When a driver winds a car jack down, its screw has to push the unloaded arm shut. A spacer on the screw's neck passes that push on. Measuring from the face of the part it pushes, which has a 10.5 mm bore: the neck is 9.35 mm in diameter up to 33.2 mm, then widens at 45° to 12 mm. The spacer goes on over a 10 mm thread at the neck's end. Leave 0.4 mm of end float in all, so that it never takes the lifting load. The push is only the arm's weight and some friction. The spacer may turn. It lives in grease and damp, and we need 200,000 a year.

A plain tube does this job. The bore is 10.2 mm, which just clears the 10 mm thread on the way in. The 45° cone reaches that diameter at 33.6 mm, so a length of 33.2 mm leaves the 0.4 mm of float.

The outside is 15 mm. That gives a 2.4 mm wall and a contact ring of about 90 mm² around the 10.5 mm bore, far more than the light push needs, and the tube cannot slip into the bore.

I take drawn S355 tube, sawn to length and tumbled to remove burrs. Bore and outside stay as drawn, since nothing runs on them with any load. A blackened finish under grease is enough here.

CAD program (CadQuery, mm):

```python
"""Sleeve. It pushes the arm shut.

THREAD_FROM, where the screw reaches 12 mm, and SUPPORT_FRONT, the face that the sleeve pushes, are both measured from a point 7.5 mm behind that face. The sleeve itself is drawn from z = 0.
"""

import cadquery as cq

SCREW_D = 12
THREAD_FROM = 42
SUPPORT_FRONT = 7.5
SLEEVE_D, SLEEVE_WALL, END_FLOAT = 15, 2.4, 0.4
SLEEVE_FROM = SUPPORT_FRONT + END_FLOAT
SLEEVE_L = THREAD_FROM - (SCREW_D - SLEEVE_D) / 2 - SLEEVE_WALL - SLEEVE_FROM  # to where the 45° cone is as wide as the bore
outside = SLEEVE_D
bore = SLEEVE_D - 2 * SLEEVE_WALL
height = SLEEVE_L

result = cq.Workplane("XY").circle(outside / 2).circle(bore / 2).extrude(height)
```
